This door covers the opening through which a drive takes the tape from its cartridge. Datum: reel axis at mid-height; +x right, +y front; mm.

- Tracks, top and bottom: x 47.5 to 49.35, ends at z ±9.7. A funnel for the tape's pin cuts through both track sides between y 44.6 and 49; don't catch there.
- Front stop: wall at y 51.05.
- Opening: x from 48.7 outward, y 32.55 to the front, z ±8.3. The case's side is at x 51; stay inside it.
- Drive: a finger enters from the front, beyond x 49.1, and pushes the door back 17, with 3 N at most.
- Return spring: coil, Ø3 outside, Ø2.5 inside, on the line x 45.8, z 0, from y 49.5 to a seat at y 23. It gives 0.4 N shut, 1.4 N open, and must not buckle. The seat has a slot 2 wide.

The upper track is lowered on last. One million a year.

Sliding dry in plastic tracks under only 0.4 N calls for low friction: acetal, injection moulded, parted along the spring's line.

The plate is 1.4 mm thick and 19 mm high, with 0.2 mm to the bottom of each track. At 21 mm long it overlaps the rear of the opening by 2.5 mm when shut. Its ends narrow by 0.4 mm on both faces, so they ride across the gaps that the funnel leaves in the track. The long edges are chamfered to find the upper track at assembly.

A lip at the front end reaches out to x 50.8, 0.2 mm inside the case, for the finger to push. It meets the rear of the opening after 17 mm and so is also the stop.

The spring bears on a lug and is threaded on a 14 mm rod, which guides over half its length against buckling. The rod tapers from Ø1.6 mm, and slips through the seat's slot as the door opens.

The part in CadQuery (millimetres):

```python
"""Door."""

from math import radians, tan
import cadquery as cq

WIDTH, LENGTH, HEIGHT = 102, 105.4, 21.5  # ECMA-319 case: slides into the drive's throat and the magazine's slot
WALL = 1.5
FLOOR = 2
RIB = 1.2
DRAFT, FINE_DRAFT, PLAY = 1, 0.6, 0.2
HALF, SIDE, END = HEIGHT / 2, WIDTH / 2, LENGTH / 2
DEEP = HALF - FLOOR  # seam to floor
LEAN = DEEP * tan(radians(DRAFT))
IN_END = END - WALL - LEAN
PIN_L = 19
GROOVE_Z = PIN_L / 2 + PLAY
DOOR_X = 47.7
DOOR_T = 1.4
DOOR_L = 21
LIP_L = 1.5
PORT_H = 16.6
DOOR_LEAD = 0.4
DOOR_RAMP = 1
ROD_X = 45.8
ROD_D = 1.6
ROD_L = 14
LUG_Y = 49.5
SEAT_Y = 23
DOOR_SPRING = {"wire": 0.25, "outer": 3, "active_coils": 27, "free_length": 33, "fitted_length": LUG_Y - SEAT_Y}


def area(x0, x1, y0, y1):
    """A rectangle by its edges."""
    return cq.Workplane("XY").moveTo(x0, y0).rect(x1 - x0, y1 - y0, centered=False)


# Shuts the tape port; its origin is on the inner face, at the front end
rod, lug = ROD_X - DOOR_X, LUG_Y - IN_END

# both ends are ramped on both faces
face = [(DOOR_LEAD, 0), (0, -DOOR_RAMP), (0, DOOR_RAMP - DOOR_L), (DOOR_LEAD, -DOOR_L)]
part = (
    cq.Workplane("XY")
    .polyline(face + [(DOOR_T - x, y) for x, y in reversed(face)])
    .close()
    .extrude(GROOVE_Z - PLAY, taper=FINE_DRAFT)
    .faces(">Z")
    .edges("|Y")
    .chamfer(PLAY)  # finds the upper shell's groove
)

# lip that the drive pushes
part = part.union(
    area(DOOR_T / 2, SIDE - PLAY - DOOR_X, -LIP_L, 0).extrude(PORT_H / 2 - 0.3, taper=FINE_DRAFT)
)

# spring lug
part = part.union(
    area(rod - DOOR_SPRING["outer"] / 2, DOOR_T / 2, lug, lug + RIB).extrude(DOOR_SPRING["outer"] / 2)
)
part = part.mirror("XY", union=True)

# spring rod, tapered to find the slot in the seat
part = part.union(
    cq.Workplane("XZ", origin=(rod, lug, 0)).circle(ROD_D / 2).extrude(ROD_L, taper=DRAFT)
)

result = part
```
